Covers the top, the sloping console and the end of a robot's cabinet.

- Datum: the robot's vertical axis and the floor.
- The side panels are 390 mm apart over their outsides. The cabinet's outline, over this sheet, rises at x = 823 from 146 to 775, slopes at 45° to 1,060 at x = 538, and runs level to x = −277, where the end panel has corners of R40. The side panels end under the sheet, 2 mm inside that line.
- The robot's foot, 196 mm square, comes up through it on the axis.
- Under it, a pedestal plate with a gasket takes four M6 screws at (±102, ±124).
- It holds two signal lamps and two push buttons for 22.5 holes, a touch screen of 160 × 240 (body 130 × 210, four M4 on 146 × 226) and a 120 mm fan (M4 on 105 × 105), which blows out through the end.
- Dusty hall, cleaned by wiping. 200 a year.

Three faces in one sheet leave no seam across the top or the console, where dust would gather and people lean. So it is a single blank of 2 mm DC01, cut by laser with all its openings and then bent twice by 45°, with an inside radius of 4. Its edges are welded to the side panels, and the whole is powder coated.

The opening for the foot is 198 mm square, 1 mm clear all round; the gasket under the sheet does the sealing. The four screws beside it pass through 6.6 holes.

Screen and buttons go on the slope, which faces someone standing at that end. The lamps stand on the flat before it. For the fan I cut nine slots of 84 × 7 mm, about 5,200 mm² in all, and too narrow for the 12 mm test finger.

CAD program (CadQuery, mm):

```python
"""Roof."""

import math
import cadquery as cq

CLEAR = {3: 3.4, 4: 4.5, 5: 5.5, 6: 6.6, 8: 9, 10: 11, 12: 13.5, 14: 15.5, 20: 22}


class FOOT:
    plate = 196
    corner = 14


class BASE:
    top = 140


class CABINET:
    nose = -277
    end = 823
    half = 195
    top = 1060
    slope = 285
    t = 2
    corner = 40
    bend = 4
    plinth = 6
    lamps = (393, 130)
    screen = (283, -35)
    screen_size = (160, 240)
    stop = (340, 147)
    start = (270, 147)
    fan = (0, 560)
    floor = BASE.top + plinth


ROOF_BOLTS = [(i * 102, k * 124) for i in (-1, 1) for k in (-1, 1)]
BUTTON_HOLE = 22.5
FAN_HOLES = 105


def holes(plane, at, d, t):
    """Round holes through a sheet whose outer face is the plane."""
    return cq.Workplane(plane).pushPoints(at).circle(d / 2).extrude(-t)


def square(w, h, centre=(0, 0)):
    return [(centre[0] + i * w / 2, centre[1] + k * h / 2) for i, k in ((-1, -1), (1, -1), (1, 1), (-1, 1))]


def window(plane, centre, w, h, radius, t):
    """A cut-out with round corners through a sheet whose outer face is the plane."""
    outline = cq.Sketch().rect(w, h).vertices().fillet(radius)
    return cq.Workplane(plane).center(*centre).placeSketch(outline).extrude(-t)


ROOF_LINE = [(CABINET.end, CABINET.floor), (CABINET.end, CABINET.top - CABINET.slope), (CABINET.end - CABINET.slope, CABINET.top), (CABINET.nose, CABINET.top)]
TOP = cq.Plane((0, 0, CABINET.top), (1, 0, 0), (0, 0, 1))
CONSOLE = cq.Plane((CABINET.end - CABINET.slope, 0, CABINET.top), (1, 0, -1), (1, 0, 1))  # x runs down the slope
END_FACE = cq.Plane((CABINET.end, 0, 0), (0, 1, 0), (1, 0, 0))


def make_roof():
    """Roof, console and end wall in one sheet."""
    c = CABINET
    inset = c.t * math.tan(math.radians(22.5))  # both bends turn 45 degrees
    inner_line = [
        (c.end - c.t, c.floor),
        (c.end - c.t, c.top - c.slope - inset),
        (c.end - c.slope - inset, c.top - c.t),
        (c.nose, c.top - c.t),
    ]
    roof = (
        cq.Workplane("XZ", origin=(0, c.half, 0))
        .polyline(ROOF_LINE + inner_line[::-1])
        .close()
        .extrude(2 * c.half)
    )
    for line, radius in ((ROOF_LINE, c.bend + c.t), (inner_line, c.bend)):
        for x, z in line[1:3]:
            roof = roof.edges(cq.selectors.NearestToPointSelector((x, 0, z))).fillet(radius)
    roof = roof.edges("|Z and <X").fillet(c.corner)

    # Roof
    roof = (
        roof.cut(window(TOP, (0, 0), FOOT.plate + 2, FOOT.plate + 2, FOOT.corner + 1, c.t))
        .cut(holes(TOP, ROOF_BOLTS, CLEAR[6], c.t))
        .cut(holes(TOP, [(c.lamps[0], k * c.lamps[1]) for k in (-1, 1)], BUTTON_HOLE, c.t))
    )

    # Console: the cut-out and four screw holes of a touch screen, and two buttons
    w, h = c.screen_size
    roof = (
        roof.cut(window(CONSOLE, c.screen, w - 28, h - 28, 3, c.t))
        .cut(holes(CONSOLE, square(w - 14, h - 14, c.screen), CLEAR[4], c.t))
        .cut(holes(CONSOLE, [c.stop, c.start], BUTTON_HOLE, c.t))
    )

    # End wall: fan screws and vent slots
    vents = cq.Workplane(END_FACE).center(*c.fan).rarray(1, 11, 1, 9).slot2D(84, 7).extrude(-c.t)
    return roof.cut(holes(END_FACE, square(FAN_HOLES, FAN_HOLES, c.fan), CLEAR[4], c.t)).cut(vents)


result = make_roof()
```
